A sheet-steel guard keeps dust and fingers off a large gear that turns on top of a pedestal. Please design the foot that joins the rear half of this guard to the plate beneath.

Datum: the gear's axis; the rear half lies at negative x.
- Guard wall, 3 mm steel sheet, which stands on the foot. Its outer face runs through (0, 320), (−130, 320), (−320, 135) and on as a mirror image in the x axis.
- The front half of the guard begins at x = 0 and must slide off on its own.
- The plate beneath has M6 threads at (−100, ±333) and (−333, ±100). Its edges lie at y = ±345.
- The gear's tips turn at a radius of 285 mm.

The foot carries only the guard's weight and the light drag of a felt seal. Welding dust settles on it. One per machine, 60 a year.

This foot is a flat strip that follows the wall round its five sides. Folding a flange out of the wall itself would need a notch at every bend, so a separate laser-cut piece is simpler. It is 3 mm DC01, like the wall, which suits a light weld between the two.

The strip runs from 5 mm inside the wall's outer face to 22 mm outside it. The inner 5 mm puts the whole wall on metal with 2 mm to spare, and stays 30 mm clear of the gear. The outer edge reaches y = ±342, just within the plate.

Four 6.6 mm holes meet the M6 threads. They lie 13 mm outside the wall, so a 10.5 mm button head has room beside it. The strip stops at x = −0.75, which gives half of a 1.5 mm seam, and the front half comes away without rubbing. The outer edges are dressed before painting.

The model, in CadQuery:

```python
"""Index guard foot."""

from math import atan2, cos, sin
import cadquery as cq


def about_x(half):
    """A half outline and its mirror image in the x axis."""
    return [*half, *[(x, -y) for x, y in reversed(half) if y]]


def inset(line, by):
    """The line that runs beside an open line, on its left."""
    ways = [atan2(b[1] - a[1], b[0] - a[0]) for a, b in zip(line, line[1:])]
    moved = []
    for (x, y), a, b in zip(line, [ways[0], *ways], [*ways, ways[-1]]):
        reach = by / (1 + cos(b - a))
        moved.append((x - reach * (sin(a) + sin(b)), y + reach * (cos(a) + cos(b))))
    return moved


SHEET, SHEET_BEND = 3, 3
CLEAR = {4: 4.5, 5: 5.5, 6: 6.6, 8: 9, 10: 11, 12: 13.5, 16: 17.5, 20: 22}
GUARD_FOOT, GUARD_SEAM = 22, 1.5

half = [(600, 0), (600, 92), (150, 320), (-130, 320), (-320, 135), (-320, 0)]
split = 0
screws = about_x([(585, 114), (185, 317), (-100, 333), (-333, 100)])


def plate(points, corner):
    return cq.Workplane("XY").polyline(points).close().extrude(SHEET).edges("|Z").fillet(corner)


def guard_side():
    """All that lies on the far side of the seam from the nose."""
    end = split - GUARD_SEAM / 2
    return cq.Workplane("XY", origin=(end, 0, 0)).box(1000 + end, 2000, SHEET, centered=(False, True, False)).translate((-1000 - end, 0, 0))


result = (
    plate(about_x(inset(half, -GUARD_FOOT)[1:-1]), 10)
    .intersect(guard_side())
    .cut(plate(about_x(inset(half, SHEET + 2)[1:-1]), SHEET_BEND))
    .faces(">Z")
    .workplane(origin=(0, 0, SHEET))
    .pushPoints(screws)
    .hole(CLEAR[6])
)
```
